Each side of a six-wheeled robot has a rocking arm that carries a drive wheel and a caster. This part lets the arm turn on a fixed shaft.

Distances run outward from the arm's inner face.

- Arm: 10 mm structural steel plate with a 36.3 mm hole.
- Shaft: 19.9 mm diameter.
- Two flanged bronze bushes, one from each end: 25.06 mm outside, 16 mm long, flange 32 × 2.5 mm.
- The flanges run against the frame wall at −10 mm and a retaining washer at +40 mm. Total end play: 0.4 to 0.8 mm.
- Swing ±5°.
- Worst load: about 5 kN vertically when a sill is struck at speed, in the wheels' plane at +62 mm.
- 600 a year.

The load acts 47 mm outside the middle of the bearing, so it tilts the arm as well as pressing on it. That calls for bushes as far apart as the 50 mm between wall and washer allows. I make the hub 44.4 mm long. With both flanges it fills 49.4 mm and leaves 0.6 mm of play.

The bush centres are then 28.4 mm apart. The outer bush carries 5 × (0.5 + 47/28.4) = 10.8 kN, or 34 MPa over 20 × 16 mm, which bronze stands in a rare shock.

The hub is turned from mild steel, which welds well to the arm. A 36 mm spigot passes through the plate and stands 7.2 mm out on the inside. Outside, a 42 mm shoulder seats on the plate and sets the hub square and at the right depth for welding. The plain 25 mm bore gives the bushes 0.06 mm of press, and chamfers at its ends lead them in. Welding draws the bore in near the plate, which would tighten the press and could pinch the shaft, so the bore is reamed to 25 H7 after welding, before the bushes go in.

CAD program (build123d, mm):

```python
"""Bogie hub."""

from build123d import *

ARM_T = 10
HUB_D = 36
HUB_ENDS = (-7.2, 37.2)
BUSH_D = 25
CUT = Mode.SUBTRACT


def outline(corners, inset=0):
    """A polygon whose corners are rounded by their third number."""
    turn = sum(a[0] * b[1] - a[1] * b[0] for a, b in zip(corners, corners[1:] + corners[:1]))
    with BuildSketch(mode=Mode.PRIVATE) as s:
        Polygon(*[c[:2] for c in (corners if turn > 0 else corners[::-1])], align=None)
        for x, y, *r in corners:
            if r and r[0]:
                fillet(s.vertices().sort_by_distance((x, y, 0))[0], r[0])
        if inset:
            offset(amount=-inset, kind=Kind.INTERSECTION)
    return s.sketch


def turned(profile, mode=Mode.ADD):
    """Revolves corners (radius, z) about Z."""
    revolve(Plane.XZ * outline(profile), Axis.Z, mode=mode)


def rounds(d, span, spots=((0, 0),), plane=Plane.XY, mode=Mode.ADD):
    """Cylinders at spots of a plane, between two distances from it."""
    with Locations(*(plane.location * Pos(x, y, sum(span) / 2) for x, y in spots)):
        Cylinder(d / 2, abs(span[1] - span[0]), mode=mode)


def holes(d, span, spots=((0, 0),), plane=Plane.XY):
    rounds(d, span, spots, plane, CUT)


HUB_PROFILE = [(HUB_D - 2, HUB_ENDS[0]), (HUB_D, HUB_ENDS[0] + 1), (HUB_D, ARM_T), (HUB_D + 6, ARM_T), (HUB_D + 6, HUB_ENDS[1] - 1), (HUB_D + 4, HUB_ENDS[1])]


def radii(profile):
    return [(d / 2, z) for d, z in profile]


with BuildPart() as p:
    turned(radii([(0, HUB_ENDS[0]), *HUB_PROFILE, (0, HUB_ENDS[1])]))
    holes(BUSH_D, HUB_ENDS)
    chamfer(p.edges().filter_by(GeomType.CIRCLE).group_by(SortBy.RADIUS)[0], 0.5)

result = p.part
```
